- Job: the forearm and hand of a robot goalkeeper. It blocks a ball and shows a card of 42 x 30 mm; it grips nothing.
- Datum: elbow axis at the servo's middle; x outward, y up, z along the axis, arm hanging.
- Hinge: at z 22.5 a 19 mm horn with an 8.8 mm spigot and four 2 mm screws on a 14 mm circle, turned 8° from x. An 8.8 mm bush lies opposite. The other arm has them the other way round.
- Servo case between them: from x -9.5 to 29.5, and 9.5 mm above and below the axis.
- Upper arm: a fork as wide as the hand, with its cheeks in the same planes. Its end lies 12 mm above the axis, from x -1.5 to 27; further up, its inner edge runs out to x -8.
- Motion: 12° outward, 160° inward.
- Load: 0.1 kg at 57 mm from the axis, 0.85 N m at stall, and falls.
- Number: 1,000 a year, preferably one shape for both arms.

Blocking needs area and little mass, so the hand is an open fork of 1.5 mm 5052-H32 that tapers to its tip, 60 mm below the elbow. Two equal cheeks, 45 mm apart, carry the hinge on both sides. Each has the 9 mm eye and the horn's four holes, so the same piece fits either arm. The eyes are reamed in line after folding.

The web between the cheeks is the palm. It slants by 20° and is 44 mm long, enough for the card. Its upper end starts 15 mm below the axis: when the hand turns 12° outward, the web still passes under the servo's case.

A window of 33 x 35 mm lightens the palm. The card spans it and sticks to 4.5 mm of metal at each end. Slots along the folds ease the bending, and a window in each cheek takes off more mass.

CAD program (build123d, mm):

```python
"""Hand."""

import math
from build123d import *

T = 1.5  # sheet thickness
CLEAR_2 = 2.2
SPAN = 22.5  # half the room between the cheeks
WEB = SPAN - T  # half the flat between their folds
EYE, EYE_BORE = 9, 9  # the cheek's radius round the axis, and its hole
HORN_CIRCLE = 14
HAND_FOLD = ((8.6, -56.5), (23.7, -15))
HAND_CHEEK = [(0, 0, "eye"), (-1, -9.8, 1.5), (-5.5, -25, 6), (-1.3, -60, 2.5), (7.4, -60, 1), *HAND_FOLD, (26.2, -8, 6), (25.3, 1.5, 4)]
HAND_WINDOW = [(4.2, -9.3, 3), (0, -24.5, 6), (3, -48.5, 2), (8.4, -48.5, 2), (20.5, -16, 5), (19.8, -2.6, 3), (13.5, -2.6, 5)]
HAND_HOLE, HAND_HORN_TURN = (2.8, -56.5), 8
HAND_WEB_WINDOW = (33, 35)


def touch(point, centre, hand):
    """Where a line from the point touches the eye about that centre."""
    away = point - centre
    return centre + away.normalized().rotate(Axis.Z, hand * math.degrees(math.acos(EYE / away.length))) * EYE


def outline(corners):
    """A face through corners (x, y), (x, y, radius) or (x, y, "eye"), listed anticlockwise if it has an eye."""
    at, turns = [Vector(c[0], c[1]) for c in corners], []
    kinds = [c[2] if len(c) > 2 else 0 for c in corners]
    for k, kind in enumerate(kinds):
        here, before, after = at[k], at[k - 1], at[(k + 1) % len(at)]
        if kind == "eye":
            start, end = touch(before, here, 1), touch(after, here, -1)
            turns.append((start, here + (end - start).normalized().rotate(Axis.Z, -90) * EYE, end))
            continue
        back = ((touch(here, before, -1) if kinds[k - 1] == "eye" else before) - here).normalized()
        on = ((touch(here, after, 1) if kinds[(k + 1) % len(at)] == "eye" else after) - here).normalized()
        half = math.radians(back.get_angle(on)) / 2
        turns.append((here + back * kind / math.tan(half), here + (back + on).normalized() * kind * (1 / math.sin(half) - 1), here + on * kind / math.tan(half)) if kind else (here,))
    with BuildSketch() as sketch:
        with BuildLine():
            for last, turn in zip([turns[-1], *turns], turns):
                Line(last[-1], turn[0])
                if len(turn) > 1:
                    ThreePointArc(*turn)
        make_face()
    return sketch.sketch


def panel(corners, windows=(), holes=()):
    """One flat of a sheet piece: its outline less windows (lists of corners) and holes (x, y, diameter)."""
    rim, cuts = outline(corners), [outline(window) for window in windows]
    with BuildSketch() as sketch:
        add(rim)
        for cut in cuts:
            add(cut, mode=Mode.SUBTRACT)
        for x, y, d in holes:
            with Locations((x, y)):
                Circle(d / 2, mode=Mode.SUBTRACT)
    return sketch.sketch


def oblong(x, y, wide, high, radius=0):
    return [(x + i * wide / 2, y + j * high / 2, radius) for i, j in ((-1, -1), (1, -1), (1, 1), (-1, 1))]


def horn_screws(turn=0):
    return [(HORN_CIRCLE / 2 * math.cos(math.radians(a + turn)), HORN_CIRCLE / 2 * math.sin(math.radians(a + turn))) for a in range(0, 360, 90)]


def horn_holes(x=0, y=0, turn=0):
    return [(x, y, EYE_BORE), *[(x + u, y + v, CLEAR_2) for u, v in horn_screws(turn)]]


def wall(plane, sketch, t=T):
    """Thickens a flat along its plane's z."""
    extrude(plane * sketch, t, dir=plane.z_dir)


def fold(plane, start, end, angle=90, t=T, slots=(), gaps=()):
    """Folds the edge start-end of a flat, whose metal lies on its left, toward the plane's z. Slots (middle, length) run along the fold
    and ease it; gaps go right across it. Gives the next flat's plane: origin in the middle of the fold's far edge, y leading away."""
    a, b = plane.from_local_coords(start), plane.from_local_coords(end)
    along, middle = (b - a).normalized(), (a + b) / 2
    hinge = Axis(middle + plane.z_dir * 2 * t, -along)
    cut = Plane(middle + plane.z_dir * t / 2, -along, along.cross(plane.z_dir))
    strip = lambda x, long: cut * Face(Wire.make_rect(long, t, Plane((x, 0, 0))))
    revolve(strip(0, (b - a).length), hinge, angle)
    for x, long in slots:
        revolve(strip(x, long).rotate(hinge, angle / 4), hinge, angle / 2, mode=Mode.SUBTRACT)
    for x, long in gaps:
        revolve(strip(x, long), hinge, angle, mode=Mode.SUBTRACT)
    turn = lambda v: v.rotate(Axis((0, 0, 0), -along), angle)
    return Plane(hinge.position + turn(middle - hinge.position), -along, turn(plane.z_dir))


NEAR_CHEEK, FAR_CHEEK = Plane.XY.offset(-SPAN - T), Plane.XY.offset(SPAN)


def fork_of(cheek, start, end, slots=()):
    """Two like cheeks and the folds at their edge start-end. Gives the plane of the web between them, with its origin in the web's middle."""
    half = math.dist(start, end) / 2
    wall(NEAR_CHEEK, cheek)
    web = fold(NEAR_CHEEK, start, end, slots=slots)
    fold(web, (half, 2 * WEB), (-half, 2 * WEB), slots=slots)
    wall(FAR_CHEEK, cheek)
    return Plane(web.from_local_coords((0, WEB)), web.x_dir, web.z_dir)


cheek = panel(HAND_CHEEK, [HAND_WINDOW], [*horn_holes(turn=HAND_HORN_TURN), (*HAND_HOLE, CLEAR_2)])
web = panel(oblong(0, 0, math.dist(*HAND_FOLD), 2 * WEB), [oblong(0, 0, *HAND_WEB_WINDOW, 2.5)])
with BuildPart() as hand:
    wall(fork_of(cheek, *HAND_FOLD, slots=[(-9.5, 11), (9.5, 11)]), web)

result = hand.part
```
